- Holds a robot's battery down, even if the robot rolls over.
- Datum: the middle of the battery's flat top, z = 0. The battery is 200 mm along x and 170 mm along y, and weighs 11 kg.
- Two upright M5 rods stand at x = 0, y = ±99, and reach z = 13.5.
- On the battery, a socket begins at x = 20.5 and a handle at x = -75.
- A circuit board begins at y = -114, and leads run above it from z = 15 upward.
- Load: 320 N upward from the battery, three times its weight, for the landing after a roll.
- It comes off with a spanner at each battery change, in a damp hull.
- One per robot, 30 a year.

The bar spans 198 mm between its rods in little height, so I fold it to a shallow channel: 30 mm wide and 10 mm high, in 1.5 mm 304. Stainless steel needs no coating that spanners would chip. Laser-cutting and two folds make it without tooling.

The flat side lies on the battery and the rims point up. They give the bar its stiffness. At 30 mm it keeps 5.5 mm from the socket, and at 216 mm long it ends 6 mm short of the circuit board.

If the battery presses evenly along its 170 mm, each rod holds 160 N and the middle bends with 160 x (99 - 42.5) = 9.0 N m. The section modulus at the rims' edges is about 76 mm³, which gives 120 MPa, against a yield of over 200.

Two 5.5 mm holes at y = ±99 drop over the rods. The nuts sit between the rims, on the flat.

The part in OpenSCAD (millimetres):

```openscad
// Battery bar. It is drawn along x, with its underside at z = 0; turned 90 degrees about z, it lies along the brief's y.

$fn = 96;

SIDES = [1, -1];
CLEAR_5 = 5.5;  // M5 clearance hole, ISO 273
SHEET = 1.5;    // folded sheet
BEND = 1.5;     // its inside radius
ROD_Y = 99;
BAR_W = 30;
BAR_H = 10;
eps = 0.01;

// Upright rectangle on y = 0 with its two lower corners rounded.
module trough(width, height, r) {
    hull() {
        for (k = SIDES)
            translate([k * (width / 2 - r), r])
                circle(r);
        translate([-width / 2, r])
            square([width, height - r]);
    }
}

// Section of a folded channel, open at the top.
module channel(width, height, t = SHEET, r = BEND) {
    difference() {
        trough(width, height, r + t);
        translate([0, t])
            trough(width - 2 * t, height - t + eps, r);
    }
}

difference() {
    rotate([90, 0, 90])
        linear_extrude(2 * (ROD_Y + 9), center = true)
            channel(BAR_W, BAR_H);
    for (k = SIDES)
        translate([k * ROD_Y, 0, -eps])
            cylinder(h = SHEET + 2 * eps, d = CLEAR_5);
}
```
